Design the bearing frame that stands over the bowl of a hand-cranked coffee grinder. Datum: the rim face on the spindle's axis; x runs along the crank shaft.

- Rim: M5 bolts at x ±80.5, y ±18; 4 mm dowels at x ±80.5, y 0, standing 5 mm up.
- Spindle, 9.94 mm, upright: a gear rests on a face at z = 57, an adjusting nut's washer at z = 132.5. The spindle's thread comes down to z = 128.
- Crank shaft, 9.94 mm, at z = 86: gear washer against x = 30.5, crank hub at x = 99.5.
- Two gears, 40 mm across: one round the spindle from z = 57 to 77, one round the crank shaft from x = 9 to 28.
- A domed cover below has a radius of 73.5 mm about z = -31.5.

The hand pulls 100 N at x = 157, on a 164 mm crank; the drive lets go at 22 N m. Beans pull the spindle down with 300 N. Shafts are oiled. Beans are poured from the front. 1,500 a year.

Two crossing shafts must keep their gears in mesh, so all four bearings belong in one piece. Grey iron suits it: stiff, cheap to sand cast at this number, and a good bearing for oiled shafts.

It is cast flat, parted in its middle plane, with a 15 mm web and 5° of draft. An arch of 75 mm inside radius clears the cover by 1.5 mm. A loop surrounds the gears, and a braced arm carries the outer bearing.

The crank's bearings are 15 and 21 mm long, with centres 51 mm apart. A 100 N pull loads the outer one with 100 × 119 / 51 = 233 N, or 1.1 MPa, before gear forces.

Bores are reamed to 10 mm, for 0.06 mm of play. The top one is opened to 10.5 mm over 4.5 mm, clear of the thread. Three bosses have oil holes. Blind dowel holes locate the feet.

The limb at the inner bearing is the weak spot: an estimated 150 MPa at 22 N m, to be load tested.

The part in CadQuery (millimetres):

```python
"""Frame."""

import cadquery as cq
from math import copysign, hypot, radians, sqrt, tan

DRAFT = 1.5  # on the feet
STOCK = 2  # on the faces of the iron castings that are machined
BORE = 10
BOLT_HOLE = 5.5
SEAT_D, SPOT = 13, 1.5  # spot faces for the bolts on the drafted feet
GEAR_WASHER = (10.2, 24, 2.5)  # takes the thrust of the crank's gear
HOPPER_H = 97
EAR_IN = 69
EAR_OUT = 91
EAR_HALF = 26
EAR_BOLTS = [(x, y) for x in (-80.5, 80.5) for y in (-18, 18)]
DOWELS = [(x, 0) for x, _ in EAR_BOLTS[::2]]  # reamed from below through the bowl's rim and the foot together, after enamelling, on a mandrel that lines the spindle's bearings up with the socket in the bowl's underside
DOWEL_D = 4
DOWEL_HOLE = 6.5
WEB_T, WEB_DRAFT, WEB_EDGE, PAD_T = 15, 5, 1.8, 8
ARCH_R, ARCH_W, ARCH_Z = 75, 10, -31.5
AXIS_H, MOUNT = 86, 29  # the crank shaft's height; from the gears' apex to their backs
BOSS_D, SPINDLE_BOSS_D = 22, 21
GEAR_TRIM = 1  # the crank's gear is faced so much shorter, for its washer
SEAT_H, FRAME_H = AXIS_H - MOUNT, 132.5
INNER_BOSS, OUTER_BOSS = (MOUNT - GEAR_TRIM + GEAR_WASHER[2], 45.5), (78.5, 99.5)
RELIEF_D, RELIEF_L = 10.5, 4.5  # keeps the spindle's thread off the top bearing
OIL_D, OIL_SINK = 2.5, 4.5  # for food-grade oil
FRAME_OUTLINE = [(-26, 48), (-44, 72, 42), (-39.5, 120, 31), (-9.5, 125.5, 5), (-8, 131), (8, 131), (9.5, 125.5, 5), (42, 121.5, 25),
                 (42, 90), (41, 67, 5), (84, 67, 5), (84, 84), (98, 84), (90, 56, 14), (54, 19)]
LOOP_WINDOW = [(-32, 115, 26), (-32, 55, 27), (31.5, 55, 22), (31.5, 115, 15)]
BRACE_WINDOW = [(38, 59.5, 6), (31, 49.5, 6), (56, 35, 7), (79, 59.5, 4)]


def outline(workplane, corners, inset=0):
    """Draws a closed wire through corners (x, y) or (x, y, radius), shifted to the right of its direction by the inset."""
    points = [cq.Vector(*c[:2]) for c in corners]
    path = []
    for i, (corner, point) in enumerate(zip(corners, points)):
        into = (point - points[i - 1]).normalized()
        out = (points[(i + 1) % len(points)] - point).normalized()
        turn, cosine = into.cross(out).z, into.dot(out)
        point = point + (into + out).cross(cq.Vector(0, 0, 1)) * (inset / (1 + cosine))
        radius = corner[2] + copysign(inset, turn) if corner[2:] else 0
        reach = radius * abs(turn) / (1 + cosine)
        middle = point + (out - into).normalized() * (hypot(radius, reach) - radius)
        path.append((point - into * reach, middle, point + out * reach))

    last = path[-1][2]
    line = workplane.moveTo(last.x, last.y)
    for start, middle, end in path:
        if (start - last).Length > 1e-6:
            line = line.lineTo(start.x, start.y)
        if (end - start).Length > 1e-6:
            line = line.threePointArc(middle, end)
        last = end
    return line.close()


def turned(corners):
    """A solid of revolution about Z, through corners (r, z) or (r, z, radius)."""
    return outline(cq.Workplane("XZ"), corners).revolve(360, (0, 0, 0), (0, 1, 0))


def drafted(corners, height, angle):
    """An outline raised from the XZ plane, with its sides leaning to the right of its direction by the angle."""
    base = outline(cq.Workplane("XZ"), corners)
    top = outline(cq.Workplane("XZ", origin=(0, -height, 0)), corners, height * tan(radians(angle)))
    return cq.Workplane(obj=cq.Solid.makeLoft([base.val(), top.val()], True))


def arch_corners(inner, outer, radius=5):
    """The corners that lead a side of the web, from inner to outer, into the arch: the fillet's and the arch's own."""
    inner, outer, centre = cq.Vector(*inner[:2]), cq.Vector(*outer[:2]), cq.Vector(0, ARCH_Z)
    arch_r = ARCH_R + ARCH_W
    side = copysign(1, inner.x)
    along = (outer - inner).normalized()
    start = inner + along.cross(cq.Vector(0, 0, side)) * radius - centre
    ahead = start.dot(along)
    length = sqrt(ahead**2 - start.dot(start) + (arch_r + radius) ** 2) - ahead
    normal = (start + along * length).normalized()  # of the arch, where the fillet touches it
    foot = inner + along * ((arch_r - (inner - centre).dot(normal)) / along.dot(normal))
    return (foot.x, foot.y, radius), (side * arch_r, ARCH_Z + arch_r * (1 - abs(normal.x)) / normal.y, arch_r)


def ears(inner, low, high):
    """The frame's feet, from low to high at their bolts; both faces have draft from y = 0."""
    rise = tan(radians(DRAFT)) * EAR_BOLTS[-1][1]
    y = 2 * EAR_BOLTS[-1][1]
    profile = (
        cq.Workplane("YZ")
        .polyline([(0, low - rise), (y, low + rise), (y, high - rise), (0, high + rise), (-y, high - rise), (-y, low + rise)])
        .close()
        .extrude(2 * EAR_OUT, both=True)
    )
    pad = outline(cq.Workplane("XY"), [(inner, 0, 20), (EAR_IN + 4.5, -EAR_HALF, 7), (EAR_OUT - 2.5, -EAR_HALF - 0.5, 8.5), (EAR_OUT + 1, 0, 110),
                                       (EAR_OUT - 2.5, EAR_HALF + 0.5, 8.5), (EAR_IN + 4.5, EAR_HALF, 7)])
    return pad.extrude(2 * HOPPER_H, both=True).mirror("YZ", union=True).intersect(profile)


def boss(d, start, end):
    """A bearing boss along Z, with draft on its ends."""
    return turned([(0, start - 0.4), (d / 2, start, 0.8), (d / 2, end, 0.8), (0, end + 0.4)])


def below(z):
    """All that lies below a height."""
    return cq.Workplane("XY", origin=(0, 0, z)).rect(4 * ARCH_R, 4 * ARCH_R).extrude(-2 * ARCH_R)


CRANK_AXIS = cq.Plane(origin=(0, 0, AXIS_H), xDir=(0, 1, 0), normal=(1, 0, 0))


def frame_casting():
    depth = BOSS_D / 2
    left_fillet, left_arch = arch_corners(FRAME_OUTLINE[0], FRAME_OUTLINE[1])
    right_fillet, right_arch = arch_corners(FRAME_OUTLINE[-1], FRAME_OUTLINE[-2])
    corners = [(-ARCH_R - ARCH_W, ARCH_Z - ARCH_W), left_arch, left_fillet, *FRAME_OUTLINE[1:-1],
               right_fillet, right_arch, (ARCH_R + ARCH_W, ARCH_Z - ARCH_W)]

    # the web swells round the spindle
    plan = (
        cq.Workplane("XY")
        .rect(4 * ARCH_R, WEB_T)
        .extrude(2 * ARCH_R, both=True)
        .union(cq.Workplane("XY").circle(SPINDLE_BOSS_D / 2).extrude(2 * ARCH_R, both=True))
        .edges("|Z")
        .filter(lambda e: abs(e.Center().x) < BOSS_D)
        .fillet(8)
    )
    arch = cq.Solid.makeCone(ARCH_R, ARCH_R + depth * tan(radians(WEB_DRAFT)), depth, cq.Vector(0, 0, ARCH_Z), cq.Vector(0, -1, 0))
    web = (
        drafted(corners, depth, WEB_DRAFT)
        .intersect(plan)
        .cut(cq.Workplane(obj=arch))
        .cut(below(-STOCK))
        .cut(drafted(LOOP_WINDOW, depth, WEB_DRAFT))
        .cut(drafted(BRACE_WINDOW, depth, WEB_DRAFT))
    )
    front = [e for f in web.faces().vals() if f.normalAt().y < -0.7 for e in f.Edges()]
    rim = [e for e in front if sum(e.isSame(other) for other in front) == 1 and 0 < e.Center().z < FRAME_H - 7]
    web = web.newObject(rim).fillet(WEB_EDGE)

    frame = web.union(web.mirror("XZ")).union(ears(EAR_IN, -STOCK, PAD_T + SPOT))
    for top in (SEAT_H, FRAME_H):
        frame = frame.union(boss(SPINDLE_BOSS_D, top - 11, top + STOCK))
    for start, end in ((INNER_BOSS[0] - STOCK, INNER_BOSS[1]), (OUTER_BOSS[0], OUTER_BOSS[1] + STOCK)):

        def at_root(p):
            """Whether a point lies where the web runs into the boss."""
            on_boss = abs(hypot(p.y, p.z - AXIS_H) - BOSS_D / 2) < 0.01
            return on_boss and start < p.x < end and abs(p.y) < BOSS_D / 2 - 1

        frame = frame.union(cq.Workplane(obj=boss(BOSS_D, start, end).val().moved(cq.Location(CRANK_AXIS))))
        frame = frame.edges().filter(lambda e: at_root(e.startPoint()) and at_root(e.endPoint())).fillet(1.5)
    return frame


OIL_HOLES = [((0, -SPINDLE_BOSS_D / 2, SEAT_H - 6.5), (0, -1, 0)), ((sum(INNER_BOSS) / 2, -BOSS_D / 2, AXIS_H), (0, -1, 0)),
             ((OUTER_BOSS[0] + 8, 0, AXIS_H + BOSS_D / 2), (0, 0, 1))]

frame = frame_casting().cut(below(0))
for z in (SEAT_H, FRAME_H):
    frame = frame.cut(cq.Workplane("XY", origin=(0, 0, z)).circle(BOSS_D / 2 + 0.5).extrude(2 * STOCK))
for x in (OUTER_BOSS[1], INNER_BOSS[0] - 2 * STOCK):
    frame = frame.cut(cq.Workplane("YZ", origin=(x, 0, AXIS_H)).circle(BOSS_D / 2 + 0.5).extrude(2 * STOCK))
frame = frame.copyWorkplane(cq.Workplane("XY", origin=(0, 0, FRAME_H))).cboreHole(BORE, RELIEF_D, RELIEF_L)
dowel_hole = turned([(0, 0), (DOWEL_D / 2, 0), (DOWEL_D / 2, DOWEL_HOLE), (0, DOWEL_HOLE + 0.3 * DOWEL_D)])
for x, y in DOWELS:
    frame = frame.cut(dowel_hole.translate((x, y, 0)))
frame = frame.cut(cq.Workplane(CRANK_AXIS).circle(BORE / 2).extrude(OUTER_BOSS[1]))
frame = (
    frame.copyWorkplane(cq.Workplane("XY", origin=(0, 0, PAD_T + 2 * SPOT)))
    .pushPoints(EAR_BOLTS)
    .cboreHole(BOLT_HOLE, SEAT_D, 2 * SPOT)
)
for at, out in OIL_HOLES:
    frame = frame.copyWorkplane(cq.Workplane(cq.Plane(origin=at, normal=out))).cskHole(OIL_D, OIL_SINK, 90, BOSS_D / 2 - 2)

result = frame
```
